The cutter of a hand plane must be tilted a little to bring its edge parallel to the sole. The user's thumb does this with the part asked for here.

Measure from its pivot, a 3 mm rivet in the cutter's bed; "up" is away from the edge.
- The recess around the pivot is 16 mm wide and 1.9 mm deep, and reaches 18 mm down. The part must lie below the bed's surface there.
- A disc 10.8 mm across, riveted on with a 3 mm countersunk rivet, works in the cutter's slot. It must be 9 mm below the pivot and move 2.5 mm each way.
- The bed ends 5 mm up; the cutter's top is 59 mm up. The thumb comes from behind the cutter.
- Force at the disc: about 80 N.
- 8,000 a year.

Moving the disc 2.5 mm on a 9 mm arm takes a swing of 16° each way. I let the recess set that limit: the eye around the disc's rivet is 11 mm across, and (16 − 11)/2 = 2.5 mm.

The lever is stamped from 1.5 mm C45 strip and blackened, and so lies 0.4 mm below the bed. The thumb pushes 49 mm from the pivot, so 80 N at the disc needs 80 × 9/49 = 15 N.

At the pivot the strip is 12 mm wide, and it tapers to 6 mm at the thumb. There one edge is bent down through 90° into a rounded tab, 20 mm long. It gives the thumb a broad face to push sideways, behind the cutter. The inside bend radius is 2.25 mm, one and a half thicknesses.

The disc's rivet hole is countersunk underneath, so its tail ends flush and slides over the recess.

The part in FreeCAD (millimetres):

```python
"""Lateral lever. Its pivot is the origin."""

import FreeCAD as App
import Part
from FreeCAD import Vector

RIVET_HOLE = 3.1
LEVER_T = 1.5
LEVER_W = 12
LEVER_TIP_W = 6
THUMB_U = 49
THUMB_R = 10
THUMB_DROP = 7
LEVER_BEND_R = 2.25
LEVER_EYE = 11
DISC_ARM = 9
SINK_D = 4.8


def mirrored(*half):
    """The corners on the -y side, and their images across x."""
    return [(x, -y) for x, y in half] + [(x, y) for x, y in half[::-1] if y]


LEVER = mirrored(
    (-DISC_ARM, LEVER_EYE / 2 - 0.1),
    (0, LEVER_W / 2),
    (THUMB_U - THUMB_R, LEVER_TIP_W / 2),
    (THUMB_U + THUMB_R, LEVER_TIP_W / 2),
)

eye = Part.makeCylinder(LEVER_EYE / 2, LEVER_T, Vector(-DISC_ARM, 0, 0))
outline = Part.makePolygon([Vector(x, y, 0) for x, y in LEVER + LEVER[:1]])
blade = Part.Face(outline).extrude(Vector(0, 0, LEVER_T))

y = -LEVER_TIP_W / 2
section = Part.makePolygon([
    Vector(THUMB_U - THUMB_R, y, 0),
    Vector(THUMB_U + THUMB_R, y, 0),
    Vector(THUMB_U + THUMB_R, y, LEVER_T),
    Vector(THUMB_U - THUMB_R, y, LEVER_T),
    Vector(THUMB_U - THUMB_R, y, 0),
])
bend = Part.Face(section).revolve(Vector(0, y, -LEVER_BEND_R), Vector(1, 0, 0), 90)

# thumb tab
y = -LEVER_TIP_W / 2 - LEVER_BEND_R
right = Vector(THUMB_U + THUMB_R, y, -LEVER_BEND_R)
low = Vector(THUMB_U, y, -LEVER_BEND_R - THUMB_DROP)
left = Vector(THUMB_U - THUMB_R, y, -LEVER_BEND_R)
outline = Part.Wire([
    Part.Arc(right, low, left).toShape(),
    Part.LineSegment(left, right).toShape(),
])
tab = Part.Face(outline).extrude(Vector(0, -LEVER_T, 0))

lever = blade.multiFuse([eye, bend, tab]).removeSplitter()

# both holes start at the underside
lever = lever.cut(Part.makeCylinder(RIVET_HOLE / 2, LEVER_T))
sunk = Vector(-DISC_ARM, 0, 0)
lever = lever.cut(Part.makeCylinder(RIVET_HOLE / 2, LEVER_T, sunk))
lever = lever.cut(Part.makeCone(SINK_D / 2, 0, SINK_D / 2, sunk))

result = lever
Part.show(result)
```
